A fuse holder hangs in an open hinge whose bare bronze pockets weather and can't be trusted with current. A sprung contact must take 200 A from two cams on the holder's trunnion to a copper strap overhead.

Datum: the pivot's axis. "Behind" means toward the insulator.

- Strap: underside 46 mm up, 30 mm wide, ending 46 mm behind. One M8 bolt, 59 mm behind, clamps the contact to it.
- Hinge: two keys, 30.3 mm apart, stand beside the contact's root from 79 to 67 mm behind. The cheeks are 68 mm apart.
- Cams: one on each side, up to 33 mm from the middle. Closed, they touch 12 mm behind the pivot and 5 mm below it, and push back and down, 48 degrees below level.
- Force: about 50 N a side, with 2 mm of spring travel.
- When the holder falls, its 35 mm collar passes between the two sides.
- Density in the sprung parts: at most 3.5 A/mm².
- Outdoors; 2,400 a year.

The collar has to pass through the middle, so the contact is a fork: one root under the strap and a finger on each side. The gap of 39 mm leaves the collar 2 mm a side, and the fingers' inner tips are cut off at 45 degrees to lead it in.

Each finger is 13.5 x 2.5 mm. Together they have 67 mm², or 3 A/mm². They run down steeply from the strap, then bend forward to lie nearly square to the cams' push. A slit, 14 mm long, splits each tip, so that each cam touches at two places. Beside the slits 57 mm² remain, at 3.5 A/mm².

The material must be a spring as well as a conductor. Where a finger leaves the root, 50 N acts on a lever of 60 mm. That is 3 N·m on 14 mm³, or about 215 MPa. Plain copper would take a set; hardened beryllium copper springs back.

With a bend of 38 degrees at the knee, the fingers would only just touch the closed cams and press with no force, where 50 N is needed. So each knee is bent 43 degrees, toward the cams. They touch 23 mm past the knee, so the free finger stands 23 x sin 5° = 2 mm in their way, and closing bends it back with about 50 N.

The root is 30 mm wide where it fits between the hinge's keys. It lies directly on the strap, so no current crosses the bronze.

Hardened strip is laser-cut, bent at a radius of 5 mm, two thicknesses, and silvered for the wiping faces.

The part in CadQuery (millimetres):

```python
"""Hinge contact. Clamped against the lower strap, so that no current crosses the bare hinge."""

from math import cos, radians, sin, sqrt, tan
import cadquery as cq

HALF = 398
CLEAR = {4: 4.5, 6: 6.6, 8: 9}  # ISO 273, medium
ARM_T = 8
STRAP_T, STRAP_W = 4, 30
PIVOT_X = 260
PIVOT_Z = -456
STRAP_FACE = -PIVOT_Z - HALF - ARM_T - STRAP_T
HINGE_BOLT_X = 201
SEAT_X = (-79, -43.5)
FINGER_T = 2.5
FINGER_W = 13.5
FINGER_Y = 19.5
FINGER_R = 5
FORK_X, FINGER_DIP, FINGER_SLANT, FINGER_KNEE, FINGER_L = (-64.5, -48), 80, 42, 28, 30
FINGER_PRESET = 5  # degrees more bend at the knee: the closed cam bends a finger back 2 mm, with 50 N
FREE_SLANT = FINGER_SLANT - FINGER_PRESET
SLIT_L, SLIT_W, FINGER_LEAD = 14, 2, 4  # two contact spots a finger
HINGE_TOP = STRAP_FACE + 3
CAM_H = 12
SIDES = -1, 1


def ray(length, angle):
    return cq.Vector(length * cos(radians(angle)), length * sin(radians(angle)))


def finger_path(depth):
    """A leaf that lies `depth` under the lower strap, and runs down behind the trunnion's cam."""
    knee = ray(CAM_H, 270 - FINGER_SLANT) - ray(FINGER_KNEE, -FINGER_SLANT)
    knee = knee + ray(depth, 270 - FREE_SLANT) - ray(depth * tan(radians(FINGER_DIP - FREE_SLANT) / 2), -FREE_SLANT)
    z = STRAP_FACE - depth
    return [
        cq.Vector(SEAT_X[0], z),
        cq.Vector(knee.x - (z - knee.y) / tan(radians(FINGER_DIP)), z),
        knee,
        knee + ray(FINGER_L, -FREE_SLANT),
    ]


def strip(width):
    """Sheet bent along the finger's path, with its two faces square to the tip."""
    top, bottom = finger_path(0)[:3], finger_path(FINGER_T)[:3]
    tip = finger_path(FINGER_T / 2)[-1]
    across = ray(FINGER_T / 2, 90 - FREE_SLANT)

    def corners(*points):
        a, b = [cq.selectors.NearestToPointSelector((p.x, 0, p.y)) for p in points]
        return a + b

    return (
        cq.Workplane("XZ")
        .polyline(top + [tip + across, tip - across] + bottom[::-1])
        .close()
        .extrude(width / 2, both=True)
        .edges("|Y")
        .edges(corners(top[1], bottom[2]))
        .fillet(FINGER_R + FINGER_T)
        .edges("|Y")
        .edges(corners(bottom[1], top[2]))
        .fillet(FINGER_R)
    )


def fork_root():
    """What is cut away beside the stem and between the fingers."""
    scrap = (
        cq.Workplane("XY")
        .box(120, 2 * FINGER_Y, 2 * HINGE_TOP, centered=(False, True, True))
        .edges("|Z")
        .fillet(3)
        .translate((FORK_X[1], 0, 0))
    )
    beside = cq.Workplane("XY").box(STRAP_W, STRAP_W, 2 * HINGE_TOP).edges("|Z").fillet(2)
    for s in SIDES:
        scrap = scrap.union(beside.translate((FORK_X[0] - STRAP_W / 2, s * STRAP_W, 0)))
    return scrap


def fork_tips():
    """Slits and lead-ins at the fingers' ends."""
    tip = finger_path(FINGER_T / 2)[-1]
    along = ray(1, -FREE_SLANT)
    normal = ray(1, 90 - FREE_SLANT)
    plane = cq.Plane(
        origin=(tip.x, 0, tip.y),
        xDir=(along.x, 0, along.y),
        normal=(normal.x, 0, normal.y),
    )
    return (
        cq.Workplane(plane)
        .pushPoints([(0, s * (FINGER_Y + FINGER_W / 2)) for s in SIDES])
        .slot2D(2 * SLIT_L, SLIT_W)
        .pushPoints([(0, s * FINGER_Y) for s in SIDES])
        .polygon(4, FINGER_LEAD * sqrt(2))
        .extrude(FINGER_T, both=True)
    )


leaf = (
    strip(2 * (FINGER_Y + FINGER_W))
    .cut(fork_root())
    .cut(fork_tips())
    .faces(">Z")
    .workplane(origin=(HINGE_BOLT_X - PIVOT_X, 0, STRAP_FACE))
    .hole(CLEAR[8])
)

result = leaf
```
